We need the flat frame that separates two layers of a folding tower. Cords draw the tower in and bend it.

Datum: the ring's centre, with x through the middle of one side.
- Eight rubber corner pieces, 2 mm thick and 9 mm wide, centred at 22.5° and every 45° on. Each has a square root 20 mm out and its point 32 mm out.
- Eight rubber edge bars, 2 mm thick, at 0° and every 45° on. Their outer faces are 29.6 mm out and 11 mm long; they are 3.5 mm deep, with ends drawn in by 22.5°.
- Four 0.5 mm cords at (17.5, 4.4) and each quarter turn from there. At motor stall a cord pulls 54 N and turns up to 30° at the ring.
- Flat leads through the middle, 20 mm wide in all.

Dry room, 20 a year.

The ring must hold sixteen rubber pieces in place and guide four cords. A cord at stall presses sideways with 2 × 54 × sin 15° = 28 N.

It is PETG, filament-printed flat and solid, 2 mm thick so that it lies flush with the rubber. The outline is an octagon, 64 mm across corners. Notches for the corner pieces and bars follow their outlines with 0.05 mm all round for glue. What remains is eight tapered panels, linked by a narrow inner band.

The bore is an octagon too, 31.4 mm across flats, which passes the leads easily. It is turned so that a flat faces each cord. That leaves 17.5 - 0.6 - 15.7 = 1.2 mm of wall beside the 1.2 mm cord hole. Two shear faces of 1.2 × 2 mm carry the 28 N at 5.8 MPa. The cord holes are drilled to size after printing, because small printed holes come out tight and rough.

CAD program (CadQuery, mm):

```python
"""Ring."""

import math
import cadquery as cq

SIDES = 8
SIDE = 360 / SIDES
RING_R, RING_BORE_R, RING_T = 32, 17, 2  # to the corners
NODE_W, NODE_ROOT = 9, 20  # a five-sided node at each corner, from the root radius outward
BAR_L, BAR_W = 11, 3.5  # a bar in the middle of each side
GLUE_GAP = 0.05
FOLD_SPAN = 35
CORD_AT = (17.5, 4.4)
CORD_HOLE = 1.2


def ring_turn(hand):
    """How far the octagon of the ring over a layer of that hand is turned against the cords."""
    return 0 if hand > 0 else FOLD_SPAN


x, y = CORD_AT
CORDS = [(x, y), (-y, x), (-x, -y), (y, -x)]
RING_FLAT = RING_R * math.cos(math.radians(SIDE / 2))


def node_outline(gap=0):
    half, root = NODE_W / 2 + gap, NODE_ROOT - gap
    shoulder = RING_R + gap - half * math.tan(math.radians(SIDE / 2))
    return [(root, -half), (shoulder, -half), (RING_R + gap, 0), (shoulder, half), (root, half)]


def bar_outline(gap=0):
    half, back = BAR_L / 2 + gap, RING_FLAT - BAR_W - gap
    short = half - BAR_W * math.tan(math.radians(SIDE / 2))
    return [(back, -short), (RING_FLAT + gap, -half), (RING_FLAT + gap, half), (back, short)]


def turned(body, angle):
    return body.rotate((0, 0, 0), (0, 0, 1), angle)


turn = ring_turn(1)

ring = turned(cq.Workplane("XY").polygon(SIDES, 2 * RING_R).extrude(RING_T / 2, both=True), turn + SIDE / 2)
bore = cq.Workplane("XY").polygon(SIDES, 2 * RING_BORE_R).extrude(RING_T, both=True)
ring = ring.cut(turned(bore, SIDE / 2))  # a flat of the bore faces each cord

node = cq.Workplane("XY").polyline(node_outline(GLUE_GAP)).close().extrude(RING_T, both=True)
bar = cq.Workplane("XY").polyline(bar_outline(GLUE_GAP)).close().extrude(RING_T, both=True)
for k in range(SIDES):
    ring = ring.cut(turned(node, turn + (k + 0.5) * SIDE))
    ring = ring.cut(turned(bar, turn + k * SIDE))

ring = ring.cut(cq.Workplane("XY").pushPoints(CORDS).circle(CORD_HOLE / 2).extrude(RING_T, both=True))

result = ring
```
